A fan motor's rotor surrounds its stator, and this shaft carries it from one end, through a fixed tube. Torque goes straight from rotor to wheel, so the shaft only centres and supports.

Datum is the front face of the rear bearing; forward is positive.

- Rear bearing: 12 mm bore, inner ring 17.1 mm outside, from −8 to 0; located both ways, with a 1 mm shim and a 12 × 1 circlip behind it.
- Front bearing: 15 mm bore, inner ring 20.4 mm outside, from 80 to 89 mm; it goes on from the rear end and stops against the shaft.
- Rotor hub: aluminium, 15 mm bore, from 91 to 114 mm, pressed on from the front to a stop.

The rotor weighs 4 kg, centred at 59 mm, and runs at 2,680 rpm. A spring adds 50 N along the axis. The air is at −20 to 70 °C, and the motor's thermal cut-out opens at 150 °C. Keep bending vibration away from 45 and 100 Hz. Make 20,000 a year.

Three fits on one axis make this a turned part with ground seats, in C45. It is 130 mm long.

The journals are 12.005 and 15.005 mm for a light press in the bearings, and the head is 15.02 mm, 0.02 mm tight in the hub. An 18.5 mm collar, 2 mm wide, stops the hub on one side and the front bearing on the other, and stays below that ring's 20.4 mm. The rear shoulder is 14.8 mm: enough to stop the rear ring, yet small enough for the 15 mm front bearing to pass over it. An 11.5 × 1.1 mm groove takes the circlip, and two reliefs let the grinding wheel reach the collar and the shoulder.

The head's light fit alone can't be trusted to hold the hub when hot. Aluminium grows more than steel by about 0.0000103 per kelvin, so 100 K of heating takes 15 × 0.0000103 × 100 = 0.015 mm of the 0.02 mm fit, and tolerances can take the rest; the rotor and wheel could then work forward off the shaft. So the head has a straight knurl from 93 to 103 mm, rolled up to 15.2 mm, to bite into the hub. It overlaps the 15 mm bore by 0.2 mm, and the same heating takes only 0.015 mm of that. The plain length in front of it still centres the hub.

Between the bearings the shaft narrows to 12 mm. That sets its bending stiffness, which should put the vibration to either side of 100 Hz and above 45 Hz; a run-up test must show it. Strength isn't the limit: the rear bearing carries about 11 N of the weight, and 11 × 80 N mm bends the waist to about 5 MPa.

The part in CadQuery (millimetres):

```python
"""Shaft, drawn along z with its front end up and without the centre holes and the furrows between the knurl's ridges; the brief's datum is at z = -22."""

import cadquery as cq

BOSS_Z = 69
FRONT_BORE = 15
FRONT_W = 9
FRONT_BEARING_Z = 58
REAR_BORE = 12
REAR_W = 8
REAR_BEARING_Z = -30
FRONT_JOURNAL_D = FRONT_BORE + 0.005
REAR_JOURNAL_D = REAR_BORE + 0.005
COLLAR_D, SHOULDER_D, SHOULDER_L = 18.5, 14.8, 3  # the stops of hub and front bearing, and of the rear bearing
WAIST_D = 12  # puts the rotor's two whirls well to either side of the 100 Hz hum
GROOVE_D = 11.5
GROOVE_W = 1.1
CLIP_T = 1
SHAFT_END_Z = -36
SHIM_T = 1
SHAFT_HEAD_D, SHAFT_TOP_Z = 15, 94
HUB_TIGHT = 0.02
KNURL_D, KNURL_Z, KNURL_L = 15.2, 71, 10  # holds the hub when hot; the plain head in front centres it
RIDGES, RIDGE_W = 60, 0.5
TUBE_Z = FRONT_BEARING_Z + FRONT_W
SHOULDER_Z = REAR_BEARING_Z + REAR_W
CLIP_Z = REAR_BEARING_Z - SHIM_T - CLIP_T
SHAFT_GROOVES = [(CLIP_Z + GROOVE_W, GROOVE_D), (SHOULDER_Z, GROOVE_D), (TUBE_Z, FRONT_BORE - 0.5)]  # circlip, two grinding reliefs


rear, front, head = REAR_JOURNAL_D / 2, FRONT_JOURNAL_D / 2, (SHAFT_HEAD_D + HUB_TIGHT) / 2
shoulder, waist, collar = SHOULDER_D / 2, WAIST_D / 2, COLLAR_D / 2
shaft = (
    cq.Workplane("XZ")
    .moveTo(0, SHAFT_END_Z)
    .lineTo(rear - 0.8, SHAFT_END_Z)
    .lineTo(rear, SHAFT_END_Z + 0.8)
    .lineTo(rear, SHOULDER_Z)
    .lineTo(shoulder, SHOULDER_Z)
    .lineTo(shoulder, SHOULDER_Z + SHOULDER_L)
    .lineTo(waist, SHOULDER_Z + 2 * SHOULDER_L)
    .lineTo(waist, FRONT_BEARING_Z - 1 - SHOULDER_L)
    .lineTo(front, FRONT_BEARING_Z - 1)
    .lineTo(front, TUBE_Z)
    .lineTo(collar, TUBE_Z)
    .lineTo(collar, BOSS_Z)
    .lineTo(head + 0.4, BOSS_Z)
    .tangentArcPoint((head, BOSS_Z + 0.4), relative=False)
    .lineTo(head, SHAFT_TOP_Z - 0.8)
    .lineTo(head - 0.8, SHAFT_TOP_Z)
    .lineTo(0, SHAFT_TOP_Z)
    .close()
    .revolve(360, (0, 0), (0, 1))
)
for z, d in SHAFT_GROOVES:
    ring = cq.Workplane("XY", origin=(0, 0, z - GROOVE_W)).circle(COLLAR_D / 2).circle(d / 2).extrude(GROOVE_W)
    shaft = shaft.cut(ring)
knurl = (  # square bars sunk in the head, each with one edge standing out as a ridge
    cq.Workplane("XY", origin=(0, 0, KNURL_Z))
    .polarArray((KNURL_D - RIDGE_W) / 2, 180 / RIDGES, 360, RIDGES)
    .polygon(4, RIDGE_W)
    .extrude(KNURL_L)
)
shaft = shaft.union(knurl)

result = shaft
```
